The last compound gear before a servo's output runs on a fixed, greased 1.5 mm pin, and its output teeth pass 78 N at stall. Heights are from its underside, which rests on the gear below: on one side, at 9.3 mm centres, a 10-tooth pinion (module 0.4, 20°, shift 0.17, tip 5.02 mm) drives it at 3.6:1 between 4.75 and 8.6; on the opposite side, at 11.25 mm, it drives a 27-tooth wheel (module 0.6, shift −0.03, tip 17.16 mm, root 14.66 mm) from 0 to 4.9 at 2.7:1, above which that wheel's shaft is 6.8 mm thick. The pin needs a fixed boss 4 mm across coming down to 6.65, and a bearing housing passes over at 9.1. Annual quantity: 100,000.

The ratios give a 36-tooth wheel and a 10-tooth pinion. The pinion points down, beside the output wheel, and the gear's own wheel passes above that wheel with 0.45 mm to spare. At 15.02 mm across it also clears the output's shaft.

With 78 N on module 0.6 teeth the roots are highly stressed at stall, so the gear is moulded in PA6-GF30. Its strength there still has to be tested.

The wheel is 3.3 mm thick at the teeth but hollowed 1.8 mm deep from above. That keeps the section even, so the rim moulds round, and leaves 1.1 mm under the tooth roots. The hub sits lower still, at 6.45 mm, so the fixed boss can reach into the hollow and hold more of the pin. The bore is sized to 1.53 mm. The lower tips of the pinion are chamfered, because it slides down into the output wheel at assembly.

The part in FreeCAD (millimetres):

```python
"""Third gear."""

import math
import FreeCAD as App
import Part
from FreeCAD import Vector

LEAD_IN = 0.3  # chamfer at seats and sockets
DECK_Z = 23.0


class Teeth:
    def __init__(self, module, count, shift, tip_d, root_d):
        self.module, self.count, self.shift = module, count, shift
        self.tip_d, self.root_d = tip_d, root_d


PRESSURE_ANGLE = 20
THIRD_WHEEL = Teeth(0.4, 36, -0.12, 15.02, 13.35)
THIRD_PINION = Teeth(0.6, 10, 0.14, 7.54, 4.94)
WHEEL_GAP = 0.45
FIRST_WHEEL_T, SECOND_WHEEL_T, OUTPUT_WHEEL_T, THIRD_WHEEL_T = 1.0, 1.7, 4.9, 3.3
FIRST_Z = DECK_Z + 0.3
SECOND_Z = FIRST_Z + FIRST_WHEEL_T + WHEEL_GAP
THIRD_Z = SECOND_Z + SECOND_WHEEL_T + WHEEL_GAP  # the output wheel begins here too
THIRD_WHEEL_Z = THIRD_Z + OUTPUT_WHEEL_T + WHEEL_GAP
GEAR_TOP = THIRD_WHEEL_Z + THIRD_WHEEL_T
THIRD_H = GEAR_TOP - THIRD_Z
THIRD_HOLLOW, THIRD_HUB_DROP = 1.8, 2.2
THIRD_RIM_T = 1.1
TOOTH_LEAD_IN = 0.2  # at the pinions' ends, which slide into mesh
GEAR_BORE = 1.53
TOP_BOSS_D = 4.0


def polar(radius, angle):
    return Vector(radius * math.cos(angle), radius * math.sin(angle), 0)


def spline(points):
    curve = Part.BSplineCurve()
    curve.interpolate(points)
    return curve.toShape()


def gear_outline(teeth, z, first_tooth=0.0):
    """Involute spur teeth with full round roots, at height z; one tooth points at first_tooth degrees."""
    pressure, step = math.radians(PRESSURE_ANGLE), 2 * math.pi / teeth.count
    base_r, tip_r, root_r = teeth.module * teeth.count / 2 * math.cos(pressure), teeth.tip_d / 2, teeth.root_d / 2
    half_at_base = (math.pi / 2 + 2 * teeth.shift * math.tan(pressure)) / teeth.count + math.tan(pressure) - pressure

    def flank(roll):
        """Radius and half angle of the tooth, where the involute has unrolled so far."""
        return base_r * math.hypot(1, roll), half_at_base - roll + math.atan(roll)

    def root_under(roll):
        """The lowest radius of the arc that touches both flanks of a gap there."""
        slope = step / 2 - half_at_base + roll
        return base_r * (1 / math.cos(slope) - math.tan(slope) + roll)

    tip_roll = math.sqrt((tip_r / base_r) ** 2 - 1)
    foot_roll = min((tip_roll * k / 500 for k in range(500)), key=lambda roll: abs(root_under(roll) - root_r))
    spots = [flank(math.sqrt(foot_roll ** 2 + (tip_roll ** 2 - foot_roll ** 2) * (k / 5) ** 1.5)) for k in range(6)]
    rising, falling = [polar(r, -half) for r, half in spots], [polar(r, half) for r, half in reversed(spots)]
    foot_r, foot_half = spots[0]
    tooth = [
        spline(rising),
        Part.Arc(rising[-1], Vector(tip_r, 0, 0), falling[0]).toShape(),
        spline(falling),
        Part.Arc(falling[-1], polar(root_r, step / 2), polar(foot_r, step - foot_half)).toShape(),
    ]
    edges = [edge.rotated(Vector(0, 0, 0), Vector(0, 0, 1), first_tooth + k * 360 / teeth.count)
             for k in range(teeth.count) for edge in tooth]
    return Part.Face(Part.Wire(edges)).translated(Vector(0, 0, z))


def gap_at(teeth, angle):
    """The tooth angle that puts a gap at this angle."""
    return angle + 180 / teeth.count


def revolved(points):
    """A closed (radius, z) outline, revolved about the upright axis."""
    corners = [Vector(r, 0, z) for r, z in points]
    section = Part.Face(Part.makePolygon(corners + corners[:1]))
    return section.revolve(Vector(0, 0, 0), Vector(0, 0, 1), 360)


def socket(diameter, mouth, floor):
    """A straight hole from mouth to floor, with its lead-in."""
    r, way = diameter / 2, math.copysign(1, floor - mouth)
    return revolved([(0, mouth), (r + LEAD_IN / 2, mouth), (r, mouth + way * LEAD_IN), (r, floor), (0, floor)])


def tip_chamfer(teeth, end, way, size=TOOTH_LEAD_IN):
    """What a lead-in takes off the tips at the end face, which looks up (way 1) or down (-1)."""
    tip = teeth.tip_d / 2
    return revolved([(tip + 0.1, end), (tip - size, end), (tip + 0.1, end - way * (size + 0.1))])


bore = GEAR_BORE

wheel_z = THIRD_WHEEL_Z - THIRD_Z
pinion = gear_outline(THIRD_PINION, 0, 90).extrude(Vector(0, 0, wheel_z))
pinion = pinion.cut(tip_chamfer(THIRD_PINION, 0, -1))
wheel = gear_outline(THIRD_WHEEL, wheel_z, gap_at(THIRD_WHEEL, -90)).extrude(Vector(0, 0, THIRD_WHEEL_T))
gear = pinion.fuse(wheel)
# cored inside the rim; the hub lies low, for a deep pin socket in the fixed boss above
rim, hub, hub_top, web_top = THIRD_WHEEL.root_d / 2 - THIRD_RIM_T, TOP_BOSS_D / 2 + 0.2, THIRD_H - THIRD_HUB_DROP, THIRD_H - THIRD_HOLLOW
gear = gear.cut(revolved([(0, THIRD_H), (0, hub_top), (hub, hub_top), (hub + 0.4, web_top), (rim - 0.2, web_top), (rim, THIRD_H)]))
gear = gear.cut(socket(bore, 0, hub_top))

result = gear
Part.show(result)
```
